Design the hatch lid over the dust bin of a household floor robot; it is opened by hand at every emptying, and 200,000 are needed a year. Take the hinge axis as datum. The hatch is 198.8 mm wide, runs from 76.9 ahead of the axis to 5.5 behind it, and its top face is 4.6 above. At each end, from 99.6 to 104 mm off the middle, is a bearing slot 4.3 wide, open upward until the cover closes it. The lid rests on two ledges 2.2 above the axis and 72 ahead. Below it, the bin reaches to 0.2 under the axis over a width of 152; its rear edge is 2.6 ahead of the axis. Two 6 × 2 mm magnets lie in the bay, 88 each side and 63.5 ahead, with tops 0.1 below the axis. The lid must open 100 degrees, stay shut upside down, and survive someone lifting the 3.2 kg robot by it.

Lifting the robot by the open lid is what loads the hinge. The lid then leans on its stop: the weight pulls about 27 mm off the hinge and the stop is only 5.5 mm behind it, so the two pins take about 31 × 27/5.5 = 150 N. The pins are moulded on, 4 mm thick, and each bends over about 2.8 mm. That is 75 × 2.8 = 210 N mm, or 33 MPa. PC-ABS yields at about 50 MPa, so no steel rod is planned, but a jerk is to be tested.

The plate is 2.4 mm thick, which puts its underside exactly on the ledges. Its rear edge is rounded to 4.6 mm about the hinge axis, so it clears the cover as it turns, until the flat top meets the cover's edge at 100 degrees. A bar under that edge stiffens it where it meets the stop. Two ribs run fore and aft at 80 mm from the middle, just outside the bin.

Two bosses hold magnets 0.3 mm above those in the bay. At about 4 N a pair they far outweigh the lid. A 36 mm wide notch in the front edge lets a finger nail in.

The model, in CadQuery:

```python
"""Lid. Its origin lies on the hinge."""

import cadquery as cq

SIDES = (1, -1)  # left, right
WALL = 2.4
DRAFT = 0.6  # degrees
TOP_Z = 81
BIN_X = 76
SHELF_X = 104
LID_X = 99
LID_FRONT = -20
HINGE_Y = 56.5
HINGE_Z = 76.4
HINGE_D = 4
MAGNET_D = 6
MAGNET_T = 2
MAGNETS = [(s * 88, -7) for s in SIDES]

r, front = TOP_Z - HINGE_Z, LID_FRONT - HINGE_Y

lid = cq.Workplane("YZ", origin=(-LID_X, 0, 0)).circle(r).extrude(2 * LID_X)
lid = lid.union(
    cq.Workplane("XY").box(2 * LID_X, r, r, centered=(True, False, False)).translate((0, -r, 0))
)
lid = lid.cut(
    cq.Workplane("YZ", origin=(3.5 - LID_X, 0, 0))
    .polyline([(0, 0), (0, 2 * r), (-2 * r, 2 * r), (-2 * r, -2 * r), (2 * r, -2 * r), (2 * r, 0)])
    .close()
    .extrude(2 * (LID_X - 3.5))
)

plate = (
    cq.Workplane("XY")
    .box(2 * LID_X, -front, WALL, centered=(True, False, False))
    .edges("|Z and <Y")
    .fillet(6)
    .translate((0, front, r - WALL))
)
lid = lid.union(plate)

for s in SIDES:
    pin = (
        cq.Workplane("YZ", origin=(s * (LID_X - 1), 0, 0))
        .circle(HINGE_D / 2)
        .extrude(s * (SHELF_X - LID_X + 1))
    )
    lid = lid.union(pin)

ribs = (
    cq.Workplane("XY", origin=(0, (front + 9 - 6) / 2, r - 1))
    .pushPoints([(-80, 0), (80, 0)])
    .rect(1.4, -6 - (front + 9))
    .extrude(-(r - 1), taper=DRAFT)
)
lid = lid.union(ribs)

# these stiffen the hinge edge where it meets its stop
lid = lid.union(
    cq.Workplane("XY", origin=(0, 4.2 / 2, 0))
    .rect(2 * LID_X - 6, 4.2)
    .extrude(-1.3, taper=DRAFT)
)
lid = lid.union(
    cq.Workplane("XY", origin=(0, 2.2 / 2, -1))
    .pushPoints([(s * (BIN_X + 2 + LID_X - 3) / 2, 0) for s in SIDES])
    .rect((LID_X - 3) - (BIN_X + 2), 2.2)
    .extrude(-2.8, taper=DRAFT)
)

magnets = [(x, y - HINGE_Y) for x, y in MAGNETS]
magnet_plane = cq.Workplane("XY", origin=(0, 0, r - WALL - MAGNET_T))
lid = lid.union(magnet_plane.pushPoints(magnets).circle((MAGNET_D + 2.6) / 2).extrude(MAGNET_T))
lid = lid.cut(magnet_plane.pushPoints(magnets).circle((MAGNET_D + 0.1) / 2).extrude(MAGNET_T))

# for a finger nail
lid = lid.cut(
    cq.Workplane("XY", origin=(0, front - 0.5, r - WALL))
    .rect(36, 7)
    .extrude(WALL)
    .edges("|Z")
    .fillet(3)
)

result = lid
```
